We need a pin that holds the rubber end stop of a robot arm. It goes into an M16 hole, 25 mm deep, in the face of an aluminium housing. Measured from that face, the arm is a 40 mm thick bar that runs from 16 to 56 mm out and swings sideways against the stop.

The stop itself is a polyurethane tube, 40 mm outside, 17.5 mm bore and 30 mm long. It should lie from 14 to 44 mm off the face, and must stay on without glue, yet be changeable by hand. A runaway arm presses on it with about 7 kN, square to the pin. The housing must not be dented, and the pin must not work loose. Dusty, splashed surroundings. 900 pieces a year.

The blow bends the pin. The arm touches the tube from 16 to 44 mm, so the force acts 30 mm from the housing. Carried by the thread alone, that moment would bend its 13 mm relief. A collar of 34 mm, 14 mm long, takes it on the housing's face instead, and also sets the tube's place.

The collar can do so only while it is drawn tight: 7 kN × 30 mm = 210 N m lifts its edge unless about 40 kN hold it down. So the pin goes in with thread lock and is tightened to 140 N m, which also keeps it from working loose. That pulls the relief with about 300 MPa, and in a blow the collar's edge presses on the aluminium with less than 120 MPa, too little to dent it.

Beyond the collar the pin is 18 mm thick. At its root, 7 kN × 16 mm = 112 N m gives 196 MPa, well within tempered 42CrMo4. The 17.5 mm tube grips this diameter, and a 19.6 mm head with a chamfer lets it be pushed on but keeps it from creeping off.

It is turned from tempered bar in one chucking, then coated with zinc flake, since blackening alone would soon rust in the splashes. Two flats, 30 mm across, take a spanner. They start 5 mm up, so the collar's seat stays a full ring.

The model, in build123d:

```python
"""Stop pin."""

from build123d import *

BUFFER_L = 30
STOP_D, STOP_HEAD_D, STOP_HEAD_T, STOP_THREAD, STOP_THREAD_L, STOP_RELIEF_D, STOP_RELIEF_L = 18, 19.6, 3, 16, 22, 13, 4
STOP_COLLAR_D, STOP_COLLAR_L, STOP_AF, STOP_FLATS_FROM = 34, 14, 30, 5
UP = (Align.CENTER, Align.CENTER, Align.MIN)


def rounded(points):
    """A closed outline through (x, y) or (x, y, corner radius)."""
    with BuildSketch() as outline:
        Polygon(*[p[:2] for p in points], align=None)
        for x, y, *radius in points:
            if radius:
                fillet(outline.vertices().sort_by_distance((x, y, 0))[0], radius[0])
    face = outline.sketch.face()
    return face if face.normal_at().Z > 0 else -face


def half_section(points):
    """The half section (radius, z) of a round piece."""
    return Plane.XZ * rounded(points)


def stop_profile():
    """From the housing's face at z = 0: a collar that bears the bending, and a headed pin for the buffer."""
    screw, relief, collar, pin, head = (d / 2 for d in (STOP_THREAD, STOP_RELIEF_D, STOP_COLLAR_D, STOP_D, STOP_HEAD_D))
    neck = STOP_COLLAR_L + BUFFER_L
    return half_section([(0, -STOP_THREAD_L), (relief, -STOP_THREAD_L), (screw, screw - relief - STOP_THREAD_L), (screw, -STOP_RELIEF_L), (relief, -STOP_RELIEF_L), (relief, 0), (collar, 0),
                         (collar, STOP_COLLAR_L), (pin, STOP_COLLAR_L), (pin, neck), (head, neck), (head, neck + STOP_HEAD_T - 1.5), (head - 1.5, neck + STOP_HEAD_T), (0, neck + STOP_HEAD_T)])


with BuildPart() as pin:
    revolve(stop_profile(), Axis.Z)
    with Locations([(0, y * (STOP_AF / 2 + 2), STOP_FLATS_FROM) for y in (1, -1)]):
        Box(STOP_COLLAR_D, 4, STOP_COLLAR_L, align=UP, mode=Mode.SUBTRACT)

result = pin.part
```
